Design a spacer that hangs the end bracket of an energy chain below a sliding table. The chain's free upper run arches upward, so the bracket's top must sit 25 mm under the steel shelf above it. The shelf is 6 mm thick and 50 mm wide and ends 80 mm from the chain's middle on one side. On the other side, also 80 mm from the middle, a carriage beam slides past. The bracket's foot is 30 × 132.5 mm and 5 mm thick, with two holes for M5 screws 116 mm apart, and it must come off for cable work. It pulls with up to 100 N. The need is 60 a year.

A solid bar gives the 25 mm drop and the depth for threads in one piece. Flat bar of 50 × 25 mm, sawn to 140 mm, needs only two holes, and as S235 it welds straight to the shelf.

The length supports the whole 132.5 mm foot and stays 10 mm clear of the passing beam. The width matches the shelf. Two blind M5 threads, 116 mm apart and 12 mm deep, open downward. An M5 × 12 screw through the 5 mm foot holds with 7 mm of thread, ample for 100 N, and the chain comes off without touching the weld.

The part in build123d (millimetres):

```python
"""Chain block. It holds the tray chain's upper run 31 below the table, for the chain's camber.

Its length lies along z, and its underside, where the threads open, is toward -y.
"""

from build123d import *

PITCHES = {4: 0.7, 5: 0.8, 6: 1, 8: 1.25, 10: 1.5, 12: 1.75, 16: 2, 18: 1, 19: 1, 20: 1.5, 22: 1.5, 24: 1.5, 30: 1.5}
CLAMP_SCREWS = (-58, 58)
CHAIN_BLOCK = (50, 25, 140)
BASE = (Align.CENTER, Align.CENTER, Align.MIN)


def outline(corners):
    """A polygon; a corner with a third number is rounded to that radius."""
    with BuildSketch() as sketch:
        Polygon(*[c[:2] for c in corners], align=None)
        for x, y, radius in (c for c in corners if len(c) == 3):
            fillet(sketch.vertices().sort_by_distance((x, y, 0))[0], radius)
    return sketch.sketch


def oblong(w, h, radius=0):
    return outline([(x, y, radius) if radius else (x, y) for x, y in ((-w / 2, -h / 2), (w / 2, -h / 2), (w / 2, h / 2), (-w / 2, h / 2))])


def bar(shape, length, holes=()):
    """Solid section along z about the origin; holes are (point on a face, direction inward, diameter, depth)."""
    with BuildPart() as part:
        extrude(shape, amount=length / 2, both=True)
        for at, way, d, depth in holes:
            with Locations(Plane(at, z_dir=way)):
                Cylinder(d / 2, depth, align=BASE, mode=Mode.SUBTRACT)
    return part.part


def core_depth(d, depth):
    return depth + max(4, 4 * PITCHES[d])


CHAIN_BLOCK_TAPS = [((0, -CHAIN_BLOCK[1] / 2, z), (0, 1, 0), 5, 12) for z in CLAMP_SCREWS]
shape = bar(oblong(*CHAIN_BLOCK[:2]), CHAIN_BLOCK[2])
holes = CHAIN_BLOCK_TAPS
blind = True

with BuildPart() as part:
    add(shape)
    for at, way, d, depth in holes:
        with Locations(Plane(at, z_dir=way)):
            Cylinder(d / 2, depth, align=BASE, mode=Mode.SUBTRACT)
            if blind:
                Cylinder((d - PITCHES[d]) / 2, core_depth(d, depth), align=BASE, mode=Mode.SUBTRACT)

result = part.part
```
